A welding robot's cart has four upright posts. This part ties two of them together along the cart's long side.

- Two are used under the edges of the tabletop; a third lies on the lower deck.
- The posts are 60 mm square steel tubes with 750 mm clear between their facing sides. The part is welded to both.
- Its outer face must be flush with the posts. On two of the three, a 2 mm sheet panel is welded to it.
- Under the tabletop, its upper face is level with the post tops and supports the table.
- Worst load: 800 N downward at mid-length, from the weight and tilting moment of the stretched robot arm. It should bend less than 0.5 mm.
- Indoor workshop with grinding dust and spatter.
- 1,500 a year.

The part is a straight beam between two posts, so I take standard rectangular tube and saw it square to 750 mm. S235 welds readily to the steel posts.

The tube is 60 mm wide, like the posts, so both its side faces come flush with them. It is 40 mm high with a 3 mm wall. As a simply supported beam it sees 800 × 750/4 = 150,000 Nmm. Its section modulus is about 6,900 mm³, which gives 22 MPa. It bends about 0.24 mm, half of what is allowed; the welded ends will reduce that.

A solid bar would carry the load too, but at several times the weight, and nothing is screwed into this rail. It has no holes, so all three positions take the same piece and either end fits either post. Powder coating protects it after the frame is welded.

CAD program (FreeCAD, mm):

```python
"""Side rail."""

import FreeCAD as App
import Part
from FreeCAD import Vector

CART_LENGTH = 870
POST, RAIL, TUBE_WALL, TUBE_CORNER = 60, 40, 3, 4
SIDE_SPAN = CART_LENGTH - 2 * POST
height = RAIL
length = SIDE_SPAN


def rounded_bar(width, height, radius):
    """Bar along X, centred on the origin, with its long edges rounded."""
    bar = Part.makeBox(length, width, height, Vector(-length / 2, -width / 2, -height / 2))
    long_edges = [e for e in bar.Edges if e.BoundBox.XLength > length / 2]
    return bar.makeFillet(radius, long_edges)


outer = rounded_bar(POST, height, TUBE_CORNER)
inner = rounded_bar(POST - 2 * TUBE_WALL, height - 2 * TUBE_WALL, TUBE_CORNER - TUBE_WALL)
tube = outer.cut(inner)

result = tube
Part.show(result)
```
